This piece is the line-side contact of one breaker pole, and it also starts the arc on its way to the arc chute. Measure ahead from the front face of the trip magnet's yoke, and down from the striker's axis.

- It is joined to the yoke's face, which is 14 mm wide and ends 9.8 mm down. The yoke feeds it 35 A continuously and, for moments, a fault from a 25 kA supply.
- A 2 mm striker shoots through it on the axis.
- Two contact tips sit 16.5 mm down. The main one, 5 wide, 6 high and 1.5 thick, is in line with the axis, its working face 2.7 mm ahead. The bypass one, 4 x 4 x 1, is 7.4 mm to the side, its face 2.2 mm ahead.
- The chute's mouth is 9.3 mm behind the yoke's face and spans 9.8 to 31.5 mm down. The arc's other root runs on a steel strip along the mouth's lower edge.
- The arc's way there runs between ceramic plates 6.3 mm apart, centred on the axis. On the bypass side the plate also reaches ahead of the yoke's face, below 21.6 mm down.
- 300,000 a year.

One stamped copper strip, 1.2 mm thick, does both jobs. Its upper part is 12.5 mm wide, so both tips sit side by side on one flat face. A 2.6 mm hole gives the striker 0.3 mm all round. Even there the section is 9.9 x 1.2 = 11.9 mm², or 2.9 A/mm² at 35 A.

Below the bypass tip the strip narrows to a 6 mm horn, which leaves 0.15 mm to each ceramic plate. The wide part ends 19.2 mm down, 2.4 mm above the plate that reaches forward.

The horn turns back under the tips and then climbs across the chute's mouth, to 0.5 mm from the yoke. An arc root that runs along it thus stretches the arc over the chute's height. The current runs one way in the climbing horn and the other way in the arc beside it. Such currents repel, so the arc is driven towards the plates.

All bends have an inside radius of 1.2 mm, equal to the thickness, and are made in the same die.

CAD program (build123d, mm):

```python
"""Fixed contact. Its horn narrows to run between the ceramic plates, and loops back so that the current drives the arc into the chute.
x points ahead, y up and z to the bypass side. The yoke's front face is at x = 25.8, the striker's axis at y = 55.5, z = 13.5"""

from collections import namedtuple
from build123d import *

POLE = 27
MID = POLE / 2
DRAFT = 0.6
Magnet = namedtuple("Magnet", "x y long thick d sleeve core recess stroke seat end tip")
RELEASE = Magnet(x=25.8, y=55.5, long=38, thick=2, d=8, sleeve=9.4, core=14, recess=7, stroke=7, seat=30, end=42, tip=0.4)
PUSH_D = 2
HORN_Z = (MID - 3, MID + 3)
CHAMBER_TOP = 45.7
FIXED = dict(path=[(RELEASE.x + 0.6, RELEASE.y + 2.6), (RELEASE.x + 0.6, 33.5), (21.2, 33.5), (17.3, 45)], thick=1.2, radius=1.2, z=(HORN_Z[0], 23))
TIP_X = RELEASE.x + FIXED["thick"]
HORN_START = 36.3


def shape(*corners):
    """A flat shape through its corners, (x, y) or (x, y, radius)."""
    with BuildSketch() as flat:
        Polygon(*[c[:2] for c in corners], align=None)
        for x, y, radius in [c for c in corners if len(c) == 3]:
            fillet(flat.vertices().sort_by_distance((x, y, 0))[0], radius)
    return flat.face()


def rect(x0, x1, y0, y1):
    return shape((x0, y0), (x1, y0), (x1, y1), (x0, y1))


def disc(centre, d):
    return Face(Wire.make_circle(d / 2, Plane((*centre, 0))))


def pad(shapes, start, end, slope=DRAFT, mode=Mode.ADD, plane=Plane.XY, true_at=None):
    """Extrudes flat shapes from one height to another; they narrow on the way by the draft."""
    way, solids = plane.z_dir * (1 if end > start else -1), []
    neutral = Plane(plane.offset(start if true_at is None else true_at).origin, z_dir=way)
    for flat in shapes if isinstance(shapes, list) else [shapes]:
        solid = Solid.extrude(plane.offset(start) * flat, way * abs(end - start))
        solids.append(solid.draft([f for f in solid.faces() if abs(f.normal_at().dot(way)) < 0.5], neutral, slope) if slope else solid)
    add(solids, mode=mode)


def pocket(shapes, start, end, slope=DRAFT, plane=Plane.XY):
    pad(shapes, start, end, slope, Mode.SUBTRACT, plane)


def strip(path, thick, radius, z):
    with BuildSketch() as edge:
        with BuildLine():
            FilletPolyline(*path, radius=radius + thick / 2)
        trace(line_width=thick)
    pad(edge.face(), *z, 0)


with BuildPart() as contact:
    strip(**FIXED)
    pocket([rect(0, TIP_X + 1, 0, HORN_START), rect(0, RELEASE.x - 1, 0, CHAMBER_TOP)], HORN_Z[1], FIXED["z"][1], 0)
    pocket(disc((RELEASE.y, MID), PUSH_D + 0.6), RELEASE.x, TIP_X, 0, Plane.YZ)

result = contact.part
```
